Design the rod of an 80 mm air cylinder; 20,000 a year. Datum: the shoulder at the root of the customer's thread. Outward of it he needs an M20 x 1.5 end, 40 mm long, which takes his clevis and the 10 mm thin nut that is jammed against it; just behind it, 22 mm spanner flats.

With the rod retracted, the cover's nose, with a 25 mm lip seal inside, ends 13 mm behind the datum. A 25 mm bush lies from 28.5 to 53.5 mm behind it. The piston stack starts 164.5 mm behind: sleeve 37, piston hub 18, sleeve 37, all with 16 mm bores. An M14 flange nut, 14 mm high, clamps it with 60 N m. A 16 x 2 O-ring in the hub's front end must slide on undamaged. The cover's end wall is 273.5 mm behind the datum.

Thrust is 5 kN, pull 4.5 kN, and 100 N acts sideways at the thread's tip. The stroke is 101 mm, in damp, dusty air.

Damp and dust on a sliding seal call for stainless steel: grade 420 bar, turned, threaded and milled, then ground and polished on the shank. It is left unhardened, so it can be dented.

The shank is 24.96 mm, a running fit in the bush. With the rod out, 100 N acts 182 mm from the bush's middle, and the bending stress there is only 18,200 / 1,527 = 12 MPa.

Near the clevis the rod drops to 24 mm for the flats. A 2 mm cone leads the seal over this step, and the full diameter still reaches past the nose when retracted.

A shoulder takes the piston stack on a 15.96 mm seat. The thread behind is M14, so the 16 mm O-ring passes it untouched and climbs a 3 mm cone onto the seat. The nut's 60 N m gives 60 / (0.2 x 0.014) = 21 kN, or 186 MPa in the thread. The rod ends 1.5 mm short of the cover's wall.

CAD program (CadQuery, mm):

```python
"""Piston rod. The shoulder that bears on the cushion sleeve is z = 0."""

import cadquery as cq

STROKE = 100
BODY_L = 128 + STROKE  # L8 in ISO 15552, between the mounting faces
REAR_COLLAR = 3.5
ROD_D, ROD_OUT, ROD_FLATS = 25, 46, 22  # MM, WH and SW in ISO 15552: diameter, mounting face to clevis-end shoulder, across flats
ROD_THREAD = 20
ROD_THREAD_L = 40
FIT = 0.04  # comes off a shaft that runs or slips in its bore
EDGE = 0.5  # usual chamfer
HEAD_H = 9.5
LUG_H = 32
SPIGOT_L = 7
ANVIL_OUT = 3
PISTON_L = 28
END_GAP = 1
BUMPER_T = 3
CUSHION_L = 37
NECK_D, NECK_L, NECK_LEAD, FLAT_L = 24, 8.5, 2, 8
RELIEF_D, RELIEF_L, THREAD_LEAD = 18, 3, 1
STUB_D, STUB_LEAD, STUB_PAST_SLEEVE = 16, 3, 15.5  # a cone leads the O-ring from the thread onto its seat
STUB_THREAD = 14
STUB_THREAD_L = 20
STUB_RUN_OUT = 3
REAR_L = LUG_H + HEAD_H + REAR_COLLAR
PISTON_Z = REAR_L + SPIGOT_L + END_GAP + PISTON_L / 2
BUMPER_SUNK = ANVIL_OUT + BUMPER_T - END_GAP
HUB_L = PISTON_L - 2 * BUMPER_SUNK
STUB_L = HUB_L + 2 * CUSHION_L + STUB_PAST_SLEEVE
ROD_Z = PISTON_Z + HUB_L / 2 + CUSHION_L
SHANK_L = REAR_COLLAR + BODY_L + ROD_OUT - ROD_Z

shank, stub, neck, tip = ROD_D - FIT, STUB_D - FIT, SHANK_L - NECK_L, SHANK_L + ROD_THREAD_L
cone = STUB_THREAD_L + STUB_RUN_OUT - STUB_L

# (diameter, z)
profile = [
    (0, -STUB_L), (STUB_THREAD - 2 * THREAD_LEAD, -STUB_L), (STUB_THREAD, THREAD_LEAD - STUB_L),
    (STUB_THREAD, cone), (stub, cone + STUB_LEAD),
    (stub, 0), (shank - 2 * EDGE, 0), (shank, EDGE),
    (shank, neck - NECK_LEAD), (NECK_D, neck), (NECK_D, SHANK_L - EDGE), (NECK_D - 2 * EDGE, SHANK_L),
    (RELIEF_D, SHANK_L), (RELIEF_D, SHANK_L + RELIEF_L), (ROD_THREAD, SHANK_L + RELIEF_L),
    (ROD_THREAD, tip - THREAD_LEAD), (ROD_THREAD - 2 * THREAD_LEAD, tip), (0, tip),
]
rod = (
    cq.Workplane("XZ")
    .polyline([(d / 2, z) for d, z in profile])
    .close()
    .revolve(360, (0, 0, 0), (0, 1, 0))
)

# wrench flats
flat_y = (ROD_FLATS + ROD_D) / 2
flats = (
    cq.Workplane("XY", origin=(0, 0, SHANK_L - FLAT_L))
    .pushPoints([(0, flat_y), (0, -flat_y)])
    .rect(ROD_D, ROD_D)
    .extrude(FLAT_L)
)

result = rod.cut(flats)
```
